If a robot's elbow overruns, one of two lugs on it strikes this stop, which stands in the arm's cast aluminium cheek, 60 mm from the elbow's axis. The cheek is a 5 mm wall, which a boss about 40 mm across makes 20 mm thick here. Its bore is 25 mm wide and 18 mm deep, and goes on through at 21 mm so that the stop can be driven out. A polyurethane sleeve, 18 mm across and 18 mm long with its bore made to suit, cushions the blow. The lugs pass 11 mm above the cheek's face, and the elbow's raw flank 24 mm above it; keep 3 mm from the flank. The drive can lean on the stop with 178 N m, which must do no harm. An overrun brings about 55 J, which may spoil the stop but not the castings. Water can reach it. Yearly need: 300.

The drive leans on the stop with 178 / 0.06 = 3.0 kN, and an overrun must bend it without breaking it. Annealed 304 stainless suits: it is tough, stretches far and does not rust. A hardened pin could snap or pass the blow to the cheek.

The free end is 12 mm thick. The lug presses about 15.5 mm from the root, so the pin yields fully at 205 × 12³ / 6 / 15.5 = 3.8 kN. Its surface yields from 2.2 kN, so the drive's push may leave a slight set. This and the 55 J must be tested.

The shank is 25.05 mm across and 18 mm long, a press fit. At 3.8 kN it loads the aluminium with about 77 MPa. But 304 hardens as an overrun bends it: at its strength of 515 MPa the pin bears 515 × 12³ / 6 / 15.5 = 9.6 kN, which loads the aluminium with about 195 MPa, around the yield of cast A356-T6. So the 55 J test must also show that the bore and its boss stay sound. A 2 mm radius eases the root, and the sleeve sits just above it. The free end is 21 mm long, which keeps the 3 mm to the flank. Shank, root and pin are turned in one chucking.

The part in CadQuery (millimetres):

```python
"""J3 stop pin. Z runs from the shank's inner end to the free end; the cheek's face lies at z = 18."""

import cadquery as cq

LEAD = 0.5  # lead-in chamfer

STOP_PRESS = 0.05
J3_STOP_D, J3_STOP_LONG = 12, 39
J3_SHANK, J3_STOP_DEEP, J3_STOP_ROOT = 25, 18, 2

shank_r = (J3_SHANK + STOP_PRESS) / 2
stop_r = J3_STOP_D / 2

result = (
    cq.Workplane("XZ")
    .moveTo(0, 0)
    .lineTo(shank_r - LEAD, 0)
    .lineTo(shank_r, LEAD)
    .lineTo(shank_r, J3_STOP_DEEP - LEAD)
    .lineTo(shank_r - LEAD, J3_STOP_DEEP)
    .lineTo(stop_r + J3_STOP_ROOT, J3_STOP_DEEP)
    .tangentArcPoint((stop_r, J3_STOP_DEEP + J3_STOP_ROOT), relative=False)
    .lineTo(stop_r, J3_STOP_LONG - LEAD)
    .lineTo(stop_r - LEAD, J3_STOP_LONG)
    .lineTo(0, J3_STOP_LONG)
    .close()
    .revolve(360, (0, 0), (0, 1))
)
```
